- Lifts one corner of a small indoor quadcopter; turns anticlockwise seen from above.
- Datum: the motor's front face. A plain 0.8 mm shaft stands out 6 mm; a bush round it is 0.4 mm high.
- Round the shaft the body's top is 1.2 mm above the datum, with a 5.2 mm opening. Under the blades' outer ends the body rises to 1.6 mm above the datum; the blades must clear it.
- Neighbouring propellers turn on axes 53 mm away and must not touch.
- Full throttle: 0.2 N thrust at about 24,000 rpm; the motor can give 1.8 mN m.
- It hits walls and fingers. Users pull it off and push on a new one by hand.
- Clockwise propellers, marked with two pips, fit the same shaft, so this hand must be recognisable.
- Quantity: 200,000 a year.

Hitting things is normal duty here, so the blades are polypropylene, which bends and recovers. Hub and both blades are one moulding.

A 50 mm diameter leaves 3 mm between neighbours. Pitch falls from 42° at the root to 13° at the tip, because the blade's speed grows with radius. The chord is widest, 6.7 mm, at 14 mm out. The sections are cambered, with 0.22 mm edges.

At 24,000 rpm a blade of about 0.08 g pulls with some 6.5 N. Over 3.4 mm² near the root that is only 2 MPa.

The bore is 0.77 mm, 0.03 mm tight on the shaft. An estimated 25 N of grip at 0.4 mm radius resists 10 mN m, well over the motor's 1.8. The bore ends 5 mm deep, so the shaft's end stops the hub 0.6 mm above the bush; a 0.5 mm vent lets the air out. One pip on each blade marks the hand.

CAD program (CadQuery, mm):

```python
"""Propeller CCW. z = 0 is the hub's underside, 1 mm above the motor's front face; MOTOR_Z and HUB_Z are heights in the whole craft."""

import math
import cadquery as cq

DRAFT = 1
MOTOR_L = 16
MOTOR_Z = 15.2
SHAFT_D = 0.8
SHAFT_OUT = 6
HUB_D, HUB_Z, HUB_H, HUB_VENT, PROP_D, BLADE_Z = 4.3, 32.2, 5.8, 0.5, 50, 2.7
HUB_SEAT = MOTOR_Z + MOTOR_L + SHAFT_OUT - HUB_Z  # the shaft's end stops the hub clear of the motor
HUB_GRIP = 0.03  # the bore is this tight on the shaft; the propeller pulls off at about 25 N
BLADE = [(1.2, 2.8, 42, 1.7), (3, 3.6, 38, 1.1), (6, 4.9, 31, 0.85), (10, 6.1, 24, 0.8), (14, 6.7, 19, 0.8), (18, 6.4, 16, 0.8),
         (21.5, 5.2, 14, 0.8), (23.5, 3.8, 13, 0.75), (24.6, 2.1, 13, 0.6), (PROP_D / 2, 0.8, 13, 0.3)]  # radius, chord, pitch angle, thickness
AEROFOIL = [(-1, 0), (-0.7, 0.7), (-0.3, 1), (0.4, 1), (0.8, 0.75), (1, 0)]  # place along the chord, and share of the thickness beyond the edge's
BLADE_EDGE, CAMBER = 0.22, 0.05  # the edges are fine; between them the blade keeps the least wall that fills
PIP_D = 0.9
PIP_H = 0.2
BLADE_PIP = 4.5


def lean(height, angle=DRAFT):
    return height * math.tan(math.radians(angle))


def polar(radius, angle):
    return radius * math.cos(math.radians(angle)), radius * math.sin(math.radians(angle))


def turned(points):
    """A body of revolution about z from its (r, z) outline."""
    return cq.Workplane("XZ").polyline(points).close().revolve(360, (0, 0), (0, 1))


def blade_line(radius, chord, pitch, share):
    """A point on a blade's mean line; share runs from -1 at the trailing edge to 1 at the leading edge."""
    across, rise = polar(chord / 2 * share, pitch)
    return cq.Vector(radius, across, BLADE_Z + rise + CAMBER * chord * (1 - share ** 2))


def blade():
    sections = []
    steps = [share + 1 for share, _ in AEROFOIL]
    for radius, chord, pitch, thick in BLADE:
        up = 0.5 / math.cos(math.radians(pitch))
        top, under = (
            [blade_line(radius, chord, pitch, share) + cq.Vector(0, 0, way * up * (BLADE_EDGE + full * (thick - BLADE_EDGE)))
             for share, full in AEROFOIL]
            for way in (1, -1)
        )
        sections.append(cq.Wire.assembleEdges([
            cq.Edge.makeSpline(top, parameters=steps),
            cq.Edge.makeLine(top[-1], under[-1]),
            cq.Edge.makeSpline(under, parameters=steps),
            cq.Edge.makeLine(under[0], top[0]),
        ]))
    return cq.Solid.makeLoft(sections)


def blade_pip(vane):
    """A low pip that stands square on a blade's back, near its root."""
    above = cq.Vector(BLADE_PIP, 0, HUB_H)
    back = vane.facesIntersectedByLine(above, cq.Vector(0, 0, -1))[0]
    chord = cq.Edge.makeLine(above, cq.Vector(BLADE_PIP, 0, -HUB_H)).intersect(vane)
    spot = max((v.Center() for v in chord.Vertices()), key=lambda p: p.z)
    normal = back.normalAt(spot)
    base = PIP_D / 2 + 0.2
    height = PIP_H + 0.1
    return cq.Solid.makeCone(base, base - lean(height, 45), height, spot - normal * 0.15, normal)


hub = (
    turned([(0, 0), (HUB_D / 2 - lean(BLADE_Z), 0), (HUB_D / 2, BLADE_Z), (HUB_D / 2 - lean(HUB_H - BLADE_Z), HUB_H), (0, HUB_H)])
    .faces(">Z").edges().fillet(0.8)
    .rotate((0, 0, 0), (0, 0, 1), 90)
)

bore_r = (SHAFT_D - HUB_GRIP) / 2
hub_bore = turned([
    (0, 0), (bore_r + 0.3, 0), (bore_r, 0.45), (bore_r, HUB_SEAT),
    (HUB_VENT / 2, HUB_SEAT), (HUB_VENT / 2, HUB_H), (0, HUB_H),
])

vane = blade()
marked = cq.Workplane(obj=vane).union(cq.Workplane(obj=blade_pip(vane)))

result = (
    hub
    .union(marked)
    .union(marked.rotate((0, 0, 0), (0, 0, 1), 180))
    .cut(hub_bore)
)
```
